A 250 ml buffer bottle stands on the printer's deck and must not topple when its tubes are pulled. Design the piece that steadies it. The bottle must lift out by hand.

With the bottle's axis as x = y = 0 and the deck as z = 0: the bottle is 62 mm in diameter, and its shoulder starts to round at about z = 77. Two posts of 12 mm diameter stand behind it at x = ±27, y = 39, with their tops at z = 54. M5 x 80 cap screws pass down through your part and the posts into the deck, where they need 8 to 10 mm of thread. An enclosure panel stands at x = 47.

Buffer will drip on it. We need 20 a year.

A closed ring holds the bottle against a pull from any side and still lets it lift straight out. The bore is 63 mm, which gives 1 mm of play.

The ring is 25 mm thick and rests on the posts, so it surrounds the bottle from z = 54 to 79, almost all of it on the straight side. That is high enough to resist tipping. The wall round the bottle is 6.5 mm at its thinnest, and the outer side stays 9 mm from the panel.

The plate extends to y = 50 to cover the posts. Counterbores 8 mm deep hide the screw heads. The screws then pass 17 mm of ring and 54 mm of post, which leaves 9 mm in the deck.

It is milled from 6061 from both sides and painted against the drips. For 20 simple pieces no tooling pays.

The model, in FreeCAD:

```python
"""Reservoir ring. Here z = 0 is its underside, which rests on the posts 54 mm above the deck."""

import FreeCAD as App
import Part
from FreeCAD import Vector

UP = Vector(0, 0, 1)
DOWN = Vector(0, 0, -1)


def at_z(z, points):
    return [Vector(x, y, z) for x, y in points]


CLEAR = {2.5: 2.9, 3: 3.4, 4: 4.5, 5: 5.5, 6: 6.6, 8: 9}
COUNTERBORE = {3: 6, 4: 8, 5: 10, 6: 11, 8: 15}
RESERVOIR_D = 62
RING_SIZE = (76, 100)
RING_T = 25
RING_POSTS = [(-27, 39), (27, 39)]


def rods(points, way, d, length):
    return [Part.makeCylinder(d / 2, length, p, way) for p in points]


def holes(part, points, way, d, depth):
    return part.cut(rods(points, way, d, depth))


def plate(us, vs, radius, amount):
    box = Part.makeBox(us[1] - us[0], vs[1] - vs[0], amount, Vector(us[0], vs[0], 0))
    corners = [e for e in box.Edges if e.BoundBox.ZLength > amount / 2]
    return box.makeFillet(radius, corners)


def counterbored(part, points, way, m, depth, sunk):
    part = holes(part, points, way, CLEAR[m], depth)
    return holes(part, points, way, COUNTERBORE[m], sunk)


part = plate((-RING_SIZE[0] / 2, RING_SIZE[0] / 2), (-RING_SIZE[0] / 2, RING_SIZE[1] / 2), 10, RING_T)
part = holes(part, [Vector(0, 0, 0)], UP, RESERVOIR_D + 1, RING_T)
part = counterbored(part, at_z(RING_T, RING_POSTS), DOWN, 5, RING_T, 8)

result = part.removeSplitter()
Part.show(result)
```
